We need a leg that carries one front corner of a generator set's engine on its rubber mount.

Datum is the middle of the mount's top face, which is 52 mm across and has an upright M12 thread. The leg bolts against an upright steel face 37 mm inboard of that point. Three M12 bolts pass through it into the engine:

- 26 mm towards the radiator, 308 mm up
- 26 mm towards the radiator, 247 mm up
- 19 mm towards the flywheel, 230 mm up

Seen from the flywheel, this is the left-hand leg. The right-hand one is its mirror image, to be cut from the same blank, and takes the M8 bolt of an earth strap 85 mm straight above its mount.

Engine, alternator and radiator weigh about 770 kg on four mounts. Allow three times the weight for a hard set-down by forklift: 770 / 4 x 9.81 x 3 = 5.7 kN, upward at the mount. The engine also shakes at 25 and 50 Hz. Expect dust, rain and some oil. Yearly need: 300.

The mount stands outboard of the bolting face, so the leg is an upright plate with a sole folded outwards. One bend in laser-cut S235 replaces a welded corner in a part that shakes all its life. Powder coating keeps off the rain.

The plate is 12 mm thick. The load acts 31 mm from its middle. The weakest section is 68 mm wide less a 9 mm hole, 85 mm above the mount. There, bending gives 5700 x 31 / (59 x 12² / 6) = 125 MPa, and compression adds 8 MPa. A plate of 8 mm would reach about 300 MPa and yield.

The top widens to 82 mm to take in the three bolts, then slopes off beside them.

The sole's 13.5 mm hole begins only 6 mm from the bend, where folding would pull it out of shape. It is therefore drilled afterwards.

The part in build123d (millimetres):

```python
"""Near leg, drawn in the generator set's frame: the middle of the mount's top face is at (-540, -225, 370), the radiator lies towards -x, outboard is -y and z is up."""

from math import acos, sin, tan
from build123d import *

FRONT_BEARER, REAR_BEARER = BEARERS = [(-540, 225, 330), (438, 190, 385)]  # x, y of the mounts, top
MOUNT_HEIGHT = 40
LEG_T = 12
ARM_T = 8
LEG_BOND_Z = 455
LEG_PAD_Y, LEG_BOLTS = 180, [(-566, 678), (-566, 617), (-521, 600)]
ADD, CUT, KEEP = Mode.ADD, Mode.SUBTRACT, Mode.INTERSECT
X, Y, Z = Vector(1, 0, 0), Vector(0, 1, 0), Vector(0, 0, 1)


def across(axis, at):
    return {"X": Plane.YZ.offset(at), "Y": Plane.XZ.offset(-at), "Z": Plane.XY.offset(at)}[axis]


def way_of(axis):
    return {"X": X, "Y": Y, "Z": Z}[axis]


def rounded_edges(points, radii, closed):
    """Straights and tangent arcs through the corners."""
    points, count, corners = [Vector(p) for p in points], len(points), []
    for k, (p, r) in enumerate(zip(points, radii)):
        if not r or not closed and k in (0, count - 1):
            corners.append((p, None, p))
            continue
        a, b = (points[k - 1] - p).normalized(), (points[(k + 1) % count] - p).normalized()
        half = acos(a.dot(b)) / 2
        corners.append((p + a * (r / tan(half)), p + (a + b).normalized() * (r / sin(half) - r), p + b * (r / tan(half))))
    edges = []
    for k, (start, middle, end) in enumerate(corners):
        if middle is not None:
            edges.append(Edge.make_three_point_arc(start, middle, end))
        if closed or k < count - 1:
            straight = corners[(k + 1) % count][0] - end
            assert straight.dot(points[(k + 1) % count] - points[k]) > -1e-4, f"no room for the bend after {points[k]}"
            if straight.length > 1e-6:
                edges.append(Edge.make_line(end, end + straight))
    return edges


def outline(*corners):
    """A face through corners (u, v) or (u, v, radius)."""
    face = Face(Wire(rounded_edges([c[:2] for c in corners], [c[2] if len(c) > 2 else 0 for c in corners], True)))
    return face if face.normal_at().Z > 0 else -face


def disc(d, at=(0, 0)):
    return Face(Wire.make_circle(d / 2, Plane.XY.shift_origin(at)))


def folded(points, t, r=None):
    """The section of a sheet of thickness t that lies to the left of the line, with inside bend radius r."""
    r, points = r or t, [Vector(p) for p in points]
    ways = [(b - a).normalized() for a, b in zip(points, points[1:])]
    near, far = [], []
    for p, a, b in zip(points, ways[:1] + ways, ways + ways[-1:]):
        q, turn = p + Z.cross(a + b) * (t / (1 + a.dot(b))), a.cross(b).Z
        near.append((p.X, p.Y, 0 if abs(turn) < 1e-9 else r + t * (turn > 0)))
        far.append((q.X, q.Y, 0 if abs(turn) < 1e-9 else r + t * (turn < 0)))
    return outline(*near, *far[::-1])


def prism(axis, start, end, sections, mode=ADD, draft=0):
    """Extrudes sections along an axis; with draft they narrow towards the end."""
    sections = sections if isinstance(sections, list) else sections.faces()
    sketch = [across(axis, start) * s for s in sections]
    way = way_of(axis) * (1 if end > start else -1)
    extrude([s if s.normal_at().dot(way) > 0 else -s for s in sketch], abs(end - start), way, taper=draft, mode=mode)


def boss(axis, start, end, d, *centres, mode=ADD):
    prism(axis, start, end, [disc(d, c) for c in centres or [(0, 0)]], mode)


def holes(axis, start, end, d, *centres):
    boss(axis, start, end, d, *centres, mode=CUT)


CLEAR = {4: 4.5, 5: 5.5, 6: 6.6, 8: 9, 10: 11, 12: 13.5}
side = -1
drilled = True

x, y, top = FRONT_BEARER
sole = top + MOUNT_HEIGHT
line = [(side * LEG_PAD_Y, 700), (side * LEG_PAD_Y, sole), (side * (y + 34), sole)]
with BuildPart() as part:
    prism("X", -590, -490, folded([(u + side * ARM_T * (k < 2), z) for k, (u, z) in enumerate(line)][::side], LEG_T, 12))
    prism("Y", -300, 300, outline((x - 36, sole), (x + 32, sole), (x + 32, 560), (-502, 580), (-502, 620, 12), (-548, 698, 10), (-584, 698, 10), (-584, 595), (x - 36, 560)), KEEP)
    holes("Y", -300, 300, CLEAR[12], *LEG_BOLTS)
    holes("Y", -300, 300, CLEAR[8], (x, LEG_BOND_Z))  # for an earth strap, which only the mirrored leg carries
    if drilled:
        holes("Z", sole, sole + LEG_T, CLEAR[12], (x, side * y))

result = part.part
```
